All signal connections of a vacuum pump's controller are to be held by one panel in the front of its cast housing. It carries one 37-way and two 9-way D-sub sockets to IEC 60807, fitted from the front with jack screws at 63.5 and 25 mm pitch, two round sockets with M16 threads and 22 mm collars, and three snap-in lamps for 6.2 mm holes. The housing offers an upright recess of 176.6 x 80.6 mm with 3.3 mm corners; as the wall around it slopes, it is 3.8 mm deep at the top and 1 mm at the foot. Behind it is a window of 160 x 64 mm, and eight M3 threads lie 4 mm in from the panel's long edges, at 4, 60, 116 and 172 mm from its left end. Plugs are pushed and pulled by hand, indoors, on 1,500 units a year.

Everything here is a hole in a flat plate, so the panel is laser cut from 1.9 mm 5052-H32 and painted. A change of connector then needs no tool. At 176 x 80 mm it has 0.3 mm of play all round in the recess, and its face lies 1.9 mm below the housing's front at the top and stands 0.9 mm proud at the foot.

The 37-way socket sits upper left with the lamps beside it. The two 9-way and the two round sockets share the lower row. The rows are 27 to 29 mm apart, which leaves 16.5 mm between D-sub flanges for the plugs' hoods. The round sockets are 27 mm apart, so their collars clear by 5 mm.

Each D-sub opening is 11.4 mm high, to pass the rear shell, and is joined to a 3.2 mm slot for its jack screws. The socket's own flange covers the opening. Eight screws along the two long edges hold the thin sheet flat against the push of a plug.

The part in build123d (millimetres):

```python
"""Signal panel, lying on its back: x runs to the right and y up as seen from the front, and the front face is at z = 1.9.

The origin is 26 mm in from the panel's left end and 8 mm below its lower edge.
"""

from build123d import *

UP = (0, 0, 1)
SHEET_T = 1.9
PANELS = {"power": (-155, -38, 8, 72), "signal": (-26, 150, 8, 88)}  # left, right, bottom, top
PANEL_SCREWS = {"power": [(x, z) for x in (-151, -42) for z in (12, 68)], "signal": [(x, z) for x in (-22, 34, 90, 146) for z in (12, 84)]}
DSUBS = [(42, 61, 63.5), (15, 32, 25), (68, 32, 25)]  # x, z, pitch of the jack screws
SOCKETS, LAMPS = [(101, 34), (128, 34)], [(x, 61) for x in (97, 114, 131)]


def rounded(left, right, bottom, top, r, inset=0):
    return [(left + inset, bottom + inset, r), (right - inset, bottom + inset, r), (right - inset, top - inset, r), (left + inset, top - inset, r)]


def outlines(shapes, plane=Plane.XY):
    """Faces from lists of corners (x, y, radius)."""
    with BuildSketch(plane) as sketch:
        for corners in shapes:
            with BuildLine():
                FilletPolyline(*[p[:2] for p in corners], radius=corners[0][2], close=True)
            make_face()
    return sketch.sketch


SOCKET_D = 16

with BuildPart() as panel:
    extrude(outlines([rounded(*PANELS["signal"], 3)]), SHEET_T, dir=UP)
    with BuildSketch():
        for x, z, pitch in DSUBS:
            with Locations((x, z)):
                RectangleRounded(pitch - 4.5, 11.4, 1)  # passes the rear shell of IEC 60807
                SlotCenterToCenter(pitch, 3.2)
        for places, d in ((PANEL_SCREWS["signal"], 3.4), (SOCKETS, SOCKET_D + 0.2), (LAMPS, 6.2)):
            with Locations(*places):
                Circle(d / 2)
    extrude(amount=SHEET_T, mode=Mode.SUBTRACT)

result = panel.part
```
